In a water pressure reducing valve a screwed cap clamps a rubber diaphragm on a plastic frame. If the cap rubbed on the rubber as it turned, it would twist it. This ring goes between them. Its underside is the datum.
- Below: the frame's lip, 46.7 to 48.8 mm across, level with the datum, and inside it the diaphragm's cloth-faced rim, 45.6 mm across.
- The diaphragm's fold begins at about 40.4 mm diameter and rises through the ring as it works.
- Above: the cap's turning end face, 41.4 to 48.8 mm across, 1.6 mm above the datum when tight.
- Around: a 49.2 mm bore.
- Force: about 2 kN from tightening, and at most 5.0 kN if full supply pressure gets under the diaphragm.
- Normally dry, up to 70 °C.
- 60,000 a year.

Low friction against brass and good strength in compression point to acetal, and a flat ring is a simple injection moulding with a small edge gate.

The outside is 48.8 mm. That covers the whole lip and leaves 0.2 mm all round in the bore. The lip's area is 158 mm², so even the full 5.0 kN gives 32 MPa. The ring is 1.6 mm thick, filling the space under the tightened cap.

The bore is 41 mm, just outside the start of the fold, so the diaphragm's rim is held right up to where it begins to bend. There the cloth rolls against the ring's lower inner edge at every stroke. That edge has a 0.6 mm radius so that it does not cut the cloth. The other edges stay plain.

CAD program (FreeCAD, mm):

```python
"""Slip ring."""

import FreeCAD as App
import Part
from FreeCAD import Vector

FIT = 0.2  # play all round in the bore, taken off the radius
SQUEEZE = 0.2
CAGE_MINOR = 49.2
SKIRT_Z = 29.3
FRAME_TOP_Z = 26.8
DIAPHRAGM_T = 1.1
SLIP_BORE, SLIP_EDGE = 41, 0.6
SLIP_Z = FRAME_TOP_Z + DIAPHRAGM_T - SQUEEZE

outer, top = CAGE_MINOR / 2 - FIT, SKIRT_Z - SLIP_Z

ring = Part.makeCylinder(outer, top).cut(Part.makeCylinder(SLIP_BORE / 2, top))
bottom_edges = [e for e in ring.Edges if e.CenterOfMass.z < 0.01]
bore_edge = min(bottom_edges, key=lambda e: e.Length)

result = ring.makeFillet(SLIP_EDGE, [bore_edge])
Part.show(result)
```
